- Leads a servo's flat cable out through the end wall of its case, keeps dust and splashes out, and saves the cable from the edge.
- Datum: the middle of the cable at the wall's outer face.
- Cable: three round cores, 1.3 mm each, side by side.
- Wall: 1.2 mm thick, thinned from inside to 0.9 mm below a step 0.7 mm above the cable's middle, with a notch 5.8 mm wide from 1.6 mm above the cable's middle to 1.6 mm below. The lower edge belongs to a cover that closes last, from below.
- Room inside: 7.8 mm wide, 1.4 mm deep behind the wall, nothing lower than the notch.
- Room outside: 5 mm out from the wall, 2 mm above the cable's middle, because the servo tilts into a tight frame.
- The cable is bent and tugged by hand; oil and grease are likely.
- 20,000 a year.

The closing cover can do the clamping, so the grommet needs no fixing of its own. I make its neck 3.5 mm high for a 3.2 mm notch; the cover squeezes it by 0.3 mm, which seals the notch and grips the cable lightly.

That grip is too weak for a tug by hand. The 0.3 mm is 14% of the 2.2 mm of rubber above and below the cable; at a modulus of about 4 MPa it presses with 0.55 MPa on 3.9 x 1.2 mm, 2.6 N on each face, and with a friction of 0.5 the cable slips at about 3 N. With the squeeze alone, a tug of 20 N would go on to the cable's joints inside. So I have the cores glued into the slot along its inner 2.2 mm, through inner flange and neck, with a cyanoacrylate gel for rubber: on 20 mm² that tug asks 1 MPa of the glue. This is done on the bench, before the grommet goes into its notch. The gel holds on PVC but not on silicone, so I ask for a cable with PVC insulation. Whether the inner flange then holds 20 N in the notch is still to be tried.

Nitrile rubber stands oil and grease, and is soft enough for that squeeze. It is moulded round a blade that leaves a 3.9 x 1.3 mm slot, a plain oval round all three cores. Between the cores that leaves four grooves of 0.18 mm² each, which the squeeze closes only in part; the glue fills them too, to keep splashes out.

Flanges 7.4 mm wide stand on both sides of the wall and overlap the notch by 0.8 mm at each side, so a tug either way meets rubber against metal. The inner one also laps 0.8 mm above the notch. The outer one does not, so outside nothing rises more than 1.6 mm above the cable's middle.

Beyond the outer flange a 2.6 mm snout tapers from 6.4 x 3.1 to 5.5 x 2.9 mm and eases the cable's bend. The whole stands 4.0 mm out.

The model, in CadQuery, shows the rubber without the glue:

```python
"""Grommet. Its origin is the middle of the lead, at the outside of the case's wall."""

import cadquery as cq

BASE_HEIGHT = 2.9
CASE_Z = BASE_HEIGHT
CASE_WALL = 1.2
NOTCH_WIDTH, NOTCH_HEIGHT, NOTCH_DROP = 5.8, 2.6, 0.6  # the grommet's notch reaches up into the case and down into the bottom cover
CORE_D, LEAD_Z = 1.3, 3.9  # lead and grommet lie low, so that the body tilts into the standard 41 x 20.5 opening
FLANGE_WIDTH, FLANGE_LIP, FLANGE_OUT, FLANGE_IN = 7.4, 0.8, 1.4, 1.0
SNOUT_LENGTH, SNOUT_ROOT, SNOUT_TIP = 2.6, (6.4, 3.1), (5.5, 2.9)
NECK_SQUEEZE = 0.3  # the bottom cover presses the grommet's neck by this much, which seals the notch and grips the lead lightly

floor, roof = CASE_Z - NOTCH_DROP - LEAD_Z, CASE_Z + NOTCH_HEIGHT - LEAD_Z

# Outer flange, neck and inner flange
grommet = cq.Workplane("YZ")
for x, length, width, low, high, corner in ((0, FLANGE_OUT, FLANGE_WIDTH, floor - NECK_SQUEEZE, roof, 0.6),
                                            (-CASE_WALL, CASE_WALL, NOTCH_WIDTH, floor - NECK_SQUEEZE, roof, 0.3),
                                            (-CASE_WALL - FLANGE_IN, FLANGE_IN, FLANGE_WIDTH, floor, roof + FLANGE_LIP, 0.6)):
    grommet = grommet.union(
        cq.Workplane("YZ", origin=(x, 0, (low + high) / 2))
        .rect(width, high - low)
        .extrude(length)
        .edges("|X")
        .fillet(corner)
    )

root, tip = (cq.Sketch().rect(width, height).vertices().fillet(0.8) for width, height in (SNOUT_ROOT, SNOUT_TIP))
snout = (
    cq.Workplane("YZ", origin=(FLANGE_OUT, 0, 0))
    .placeSketch(root, tip.moved(cq.Location((0, 0, SNOUT_LENGTH))))
    .loft()
)

# Slot for the lead, whose cores are glued in through inner flange and neck
slot = cq.Workplane("YZ").slot2D(3 * CORE_D, CORE_D).extrude(10, both=True)

result = grommet.union(snout).cut(slot)
```
